Inside the rubber skin of a prosthetic foot, something must carry two leaf springs and keep them from sliding about. Measure forward from the back of the heel and up from the floor.

- The skin is 2 mm thick, 270 mm long outside and 90 mm wide at the ball. The insert is glued into it.
- The foot's cushions lie 11 mm up at the heel's end, 15 mm at the bolts (155 mm forward) and 29 mm at the toe tip (249 mm).
- Two M6 bolt tips, 30 mm apart, stand 1.4 mm below the cushion at 155 mm. The steel nut flanges round them, 15.5 mm wide, lie level with the cushion.
- The heel spring bends downward between 84 and 134 mm and needs free space there.
- The heel spring is 52 mm wide at the arch and rounds off toward its end: 18 mm before the end it is 46 mm wide. The forefoot is 64 mm wide, with a rounded tip.
- Steps of 1,330 N; wet use; low mass; 400 a year.

I mould this block from shoe-midsole polyurethane foam at 0.25 g/cm³, which is light and made for repeated steps. Its outside follows the skin and its upper face follows the cushions, so heel, ball and toes are all borne.

Between 84 and 134 mm the top drops to 11 mm above the floor. That leaves 5 to 8 mm under the cushioned heel spring, so it can work before it touches. To stop sliding, the foam rises round the spring's end as a collar over 18 mm, and closes round the last 40 mm of the toes, both with 0.5 mm of play lengthwise. Sideways the toes have 0.5 mm too, the heel 0.2 mm where the collar begins and more toward the spring's end. Two 9 mm pockets go 2 mm deeper than the bolt tips, so that no step pushes the bolt tips into the foam; the broad, flat nut flanges round them rest on it like the cushion. Two 4 mm drain holes, at 15 and 110 mm, let water out at the low places. The block is soft enough to be bent and pushed into the skin toe first, like an insole.

CAD program (CadQuery, mm):

```python
"""Shell sole of a left foot. x = 0 at the back of the heel, toes toward -x, inner side toward +y; z = 0 at the floor."""

import math
import cadquery as cq

SEAT = (-156, 32)  # top of the blade at the bolts
SEAT_SLOPE = 3
SEAT_T = 7  # blade thickness at the bolts
BLADE_FORE = [14, (140, 11), 53]
TAPER_FORE = [15, (60, 12), 74]
FOOT_W = 64
TOE_L, TOE_R = 52, 19
HEEL_T = 7  # from the bolts to past its fulcrum; ply drops leave 4.4 at its end
HEEL_FORE = [14]
HEEL_AFT = [80, (150, -19), 20]
HEEL_TAPER_AFT = [54, (300, 1.5), 18, (150, -19), 26]  # underside
HEEL_W, HEEL_L, HEEL_R = 52, 32, 16  # width at the arch, length and tip radius of the end
BOLT_PITCH = 30
BOLT_L = 20
WASHER_T = 1.6
TOE_SOLE_T, HEEL_SOLE_T = 6, 3
SHELL_L = 270
SHELL_WALL = 2
BALL_AFT = [12]  # the sole bears the heel spring this far behind the bolts
ARCH_FLOOR, ARCH_FROM, ARCH_TO = 11, -134, -84  # the sole is thinner under the straight of the heel spring, which works there
SHELL_DRAINS, SHELL_DRAIN_D = [-110, -15], 4  # at the low places of the floor
BOLT_ROOM_D, BOLT_ROOM = 9, 2  # round and under the bolts' tips
SHELL_ROWS = [  # x; then in pairs, outer and inner: side, sole, seam, crown; fullness above and below the seam
    (0, 0, 0, 11, 11, 11, 11, 11, 11, 2.2, 2.2),
    (-2, -10, 10, 5, 5, 10, 10, 25, 25, 2.2, 2.2),
    (-6, -17, 17, 1, 1, 10, 10, 42, 42, 2.3, 2.6),
    (-22, -29, 29, 0, 0, 9, 10, 74, 74, 2.4, 3.2),
    (-42, -33, 33, 0, 0, 13, 13, 88, 88, 2.4, 3.6),
    (-60, -33, 33, 0, 0, 21, 20, 90, 90, 2.3, 3.8),
    (-75, -34, 33, 0, 1, 25, 27, 88, 88, 2.2, 3.9),
    (-90, -35, 34, 0, 2, 23, 32, 84, 84, 2.1, 3.8),
    (-110, -38, 36, 0, 2, 19, 35, 76, 78, 2.0, 4.0),
    (-123, -40, 38, 0, 1, 18, 34, 70, 73, 2.0, 3.8),
    (-140, -42, 40, 0, 0, 17, 31, 57, 68, 2.2, 3.0),
    (-160, -44, 43, 2, 1, 17, 27, 46, 60, 2.6, 2.8),
    (-180, -45, 45, 5, 3, 19, 23, 41, 54, 3.0, 2.8),
    (-200, -45, 45, 7, 7, 21, 25, 39.5, 52, 3.3, 2.8),
    (-225, -44, 43, 11, 16, 24, 31, 39.5, 53, 3.4, 2.8),
    (-250, -43, 41, 17, 27, 28, 38, 39, 57, 3.4, 2.8),
    (-263, -40, 39, 23, 33, 30, 42, 38, 56, 3.4, 2.8),
    (-SHELL_L, -34, 33, 32, 46, 32, 46, 32, 46, 3.4, 2.8)]
TOE_ROOT = -150
TOE_LINE = [(0, 34), (0.08, 27), (0.24, 15), (0.4, 5), (0.58, 0), (0.8, 0), (0.92, 1), (1, 5)]  # share of the width from outside, set back
COLLAR_L = 18  # round the heel spring's end
SOLID_TOES_L = 40  # from the blade's tip; they close round it
CLEFT_DEPTH = 1.4
ROOM_FROM, ROOM_TO, ROOM_PLAY = -1.5, -261, 0.5
ROOM_SET_BACK = 4  # the room ends this much shorter on the outer side, so that the skin keeps its wall behind the clefts of the small toes


def polar(angle, length=1.0):
    return cq.Vector(math.cos(math.radians(angle)), math.sin(math.radians(angle))) * length


def walk(steps, depth, below, way):
    """Stretches (start, middle, end, slope at the start, turn) from the seat; the course lies depth under it, the line below the course."""
    slope, out = SEAT_SLOPE, []
    here = cq.Vector(*SEAT) + polar(slope - 90, depth + below)
    for step in steps:
        if isinstance(step, tuple):
            radius, turn = math.copysign(step[0], step[1]) + below, way * step[1]
            centre = here + polar(slope + 90, radius)
            points = [centre + polar(slope + turn * k / 2 - 90, radius) for k in range(3)]
        else:
            turn, points = 0, [here + polar(slope, way * step * k / 2) for k in range(3)]
        out.append((*points, slope, turn))
        here, slope = points[2], slope + turn
    return out


def tangent(point, slope):
    """The plane that touches a course: x aft along it, z up from it."""
    along, up = polar(slope), polar(slope + 90)
    return cq.Plane((point.x, 0, point.y), (along.x, 0, along.y), (up.x, 0, up.y))


def nose(view, length, width, radius):
    """The outline of a rounded end with its tip at the origin."""
    big = radius + ((length - radius) ** 2 + (width / 2 - radius) ** 2) / (width - 2 * radius)
    sweep = math.degrees(math.asin((length - radius) / (big - radius)))
    centre = cq.Vector(length, width / 2 - big)
    start, side, joint = [centre + polar(90 + sweep * k / 2, big) for k in range(3)]
    tip = cq.Vector(radius, 0) + polar(135 + sweep / 2, radius)
    return (
        view.moveTo(start.x, start.y)
        .threePointArc((side.x, side.y), (joint.x, joint.y))
        .threePointArc((tip.x, tip.y), (0, 0))
        .threePointArc((tip.x, -tip.y), (joint.x, -joint.y))
        .threePointArc((side.x, -side.y), (start.x, -start.y))
        .close()
    )


TOE = walk(BLADE_FORE, 0, 0, -1)[-1]
HEEL_END = walk(HEEL_AFT, SEAT_T, 0, 1)[-1]
SEAT_PLANE = tangent(cq.Vector(*SEAT), SEAT_SLOPE)
TOE_PLANE = tangent(TOE[2], TOE[3])
HEEL_END_PLANE = tangent(HEEL_END[2], HEEL_END[3])
BOLTS = [(0, side * BOLT_PITCH / 2) for side in (-1, 1)]


def longer(steps, by=5):
    return [*steps[:-1], steps[-1] + by]


def row_at(rows, at):
    """The row at that place, on smooth curves through the rows that never overshoot them."""
    at = min(max(at, rows[0][0]), rows[-1][0])
    k = min(sum(row[0] <= at for row in rows), len(rows) - 1) - 1

    def rate(j, i):
        j = min(max(j, 0), len(rows) - 2)
        return (rows[j + 1][i] - rows[j][i]) / (rows[j + 1][0] - rows[j][0])

    def slope(j, i):
        p, q = rate(j - 1, i), rate(j, i)
        return 2 * p * q / (p + q) if p * q > 0 else 0

    h = rows[k + 1][0] - rows[k][0]
    t = (at - rows[k][0]) / h
    return [(1 + 2 * t) * (1 - t) ** 2 * rows[k][i] + t * (1 - t) ** 2 * h * slope(k, i) + t * t * (3 - 2 * t) * rows[k + 1][i] + t * t * (t - 1) * h * slope(k + 1, i)
            for i in range(1, len(rows[0]))]


def spread(start, end, count):
    return [start + (end - start) * k / count for k in range(count + 1)]


def arch(start, end, crown, fullness, count):
    """Points from start over to end, each with its share of the way across; crown: the height on either side."""
    points = []
    for turn in spread(0, 180, count)[:-1]:
        way = polar(turn)
        way = way * (1 / (abs(way.x) ** fullness + way.y ** fullness) ** (1 / fullness))
        share = (1 - way.x) / 2
        point = start + (end - start) * share
        points.append((point + cq.Vector(0, 0, (crown[0] + (crown[1] - crown[0]) * share - point.z) * way.y), share, way.y))
    return points


def shell_turn(x):
    """Rows are read along an angle from heel to toe, so that both ends come out round."""
    return math.acos(1 + 2 * x / SHELL_L)


def shell_section(turn, count, wall):
    """The section of the room inside the skin: points from the outer to the inner side, above and below the seam."""
    row = row_at([(shell_turn(row[0]), *row[1:]) for row in SHELL_ROWS], turn)
    inward = (1, -1, 1, 1, 0, 0, -1.2, -1.2, 0, 0)
    outer, inner, *soles, outer_seam, inner_seam, outer_crown, inner_crown, full_above, full_below = [size + way * wall for size, way in zip(row, inward)]
    x = SHELL_L / 2 * (math.cos(turn) - 1) - wall * ((1 + math.cos(turn)) / 2) ** 4
    a, b = cq.Vector(x, outer, outer_seam), cq.Vector(x, inner, inner_seam)
    toes = max((x - TOE_ROOT) / (-SHELL_L - TOE_ROOT), 0)
    shorter = ROOM_SET_BACK * max((x - TOE_ROOT) / (ROOM_TO - TOE_ROOT), 0) ** 8
    halves = []
    for up, crown, fullness in ((1, (outer_crown, inner_crown), full_above), (-1, soles, full_below)):
        points = []
        for point, share, rise in [*arch(a, b, crown, fullness, count), (b, 1, 0)]:
            back = row_at(TOE_LINE, share)[0] * toes ** 2 + shorter * (1 - share)
            depth = CLEFT_DEPTH * rise * min((inner_crown - inner_seam) / 12, 1) * math.sin(toes * math.pi / 2) ** 3 if up > 0 else 0
            points.append(point + cq.Vector(back, 0, -depth))
        halves.append(points)
    return halves


def curve(points):
    return cq.Edge.makeSpline(points, parameters=[float(k) for k in range(len(points))])


def shell_loft(start, end, sections, count, wall):
    halves = [shell_section(turn, count, wall) for turn in spread(start, end, sections)]
    rings = [cq.Wire.assembleEdges([curve(upper), curve(lower[::-1])]) for upper, lower in halves]
    upper, lower = halves[-1]
    faces = [
        *cq.Workplane(obj=cq.Solid.makeLoft(rings)).faces("not %PLANE").vals(),
        cq.Face.makeFromWires(rings[0]),
        cq.Face.makeRuledSurface(curve(upper), curve(lower)),
    ]
    return cq.Solid.makeSolid(cq.Shell.makeShell(faces)).fix()


def shell_floor():
    """The solid sole: it follows the foot's soles under toes, ball and heel, and falls away under the arch."""
    _, bend, toe = walk(longer(TAPER_FORE, 20), SEAT_T, TOE_SOLE_T, -1)
    ahead = walk(longer(HEEL_FORE, ROOM_PLAY), SEAT_T + HEEL_T, HEEL_SOLE_T, -1)[-1][2]
    ball = walk(BALL_AFT, SEAT_T + HEEL_T, HEEL_SOLE_T, 1)[-1][2]
    *_, heel, end = walk(longer(HEEL_TAPER_AFT), SEAT_T + HEEL_T, HEEL_SOLE_T, 1)
    return (
        cq.Workplane("XZ")
        .moveTo(toe[2].x, toe[2].y)
        .lineTo(bend[2].x, bend[2].y)
        .threePointArc((bend[1].x, bend[1].y), (bend[0].x, bend[0].y))
        .lineTo(ahead.x, ahead.y)
        .lineTo(ball.x, ball.y)
        .lineTo(ARCH_FROM, ARCH_FLOOR)
        .lineTo(ARCH_TO, ARCH_FLOOR)
        .lineTo(heel[0].x, heel[0].y)
        .threePointArc((heel[1].x, heel[1].y), (heel[2].x, heel[2].y))
        .lineTo(end[2].x, end[2].y)
        .lineTo(end[2].x, -FOOT_W)
        .lineTo(toe[2].x, -FOOT_W)
        .close()
        .extrude(SHELL_L / 2, both=True)
    )


def shell_drains():
    return (
        cq.Workplane("XY")
        .pushPoints([(x, 0) for x in SHELL_DRAINS])
        .circle(SHELL_DRAIN_D / 2)
        .extrude(2 * ARCH_FLOOR, both=True)
    )


def foot_bed():
    """Carries the foot's soles, and stops the foot at both ends and sideways."""
    blade = nose(
        cq.Workplane(TOE_PLANE).transformed(offset=(-ROOM_PLAY, 0, -SEAT_T)),
        TOE_L + ROOM_PLAY, FOOT_W + 2 * ROOM_PLAY, TOE_R + ROOM_PLAY,
    ).val()
    blade_room = cq.Workplane(obj=cq.Solid.extrudeLinear(blade, [], cq.Vector(0, 0, TOE_L))).union(
        cq.Workplane(obj=cq.Solid.extrudeLinear(blade, [], cq.Vector(0, 0, -TOE_L)))
    )
    toes = (
        cq.Workplane("XY")
        .box(2 * SOLID_TOES_L, SHELL_L, TOE_L)
        .translate(TOE_PLANE.origin)
        .cut(blade_room)
    )
    heel_room = nose(
        cq.Workplane(HEEL_END_PLANE).transformed(rotate=(0, 0, 180), offset=(ROOM_PLAY, 0, 0)),
        HEEL_L, HEEL_W, HEEL_R,
    ).extrude(-FOOT_W / 2)
    collar = (
        cq.Workplane(HEEL_END_PLANE)
        .rect(2 * COLLAR_L, SHELL_L)
        .extrude(-FOOT_W / 2)
        .cut(heel_room)
    )
    return shell_floor().union(toes).union(collar)


room = shell_loft(shell_turn(ROOM_FROM), shell_turn(ROOM_TO), 38, 32, SHELL_WALL)
bolt_rooms = (
    cq.Workplane(SEAT_PLANE)
    .pushPoints(BOLTS)
    .circle(BOLT_ROOM_D / 2)
    .extrude(-(BOLT_L - WASHER_T + BOLT_ROOM))
)

result = foot_bed().intersect(cq.Workplane(obj=room)).cut(shell_drains()).cut(bolt_rooms)
```
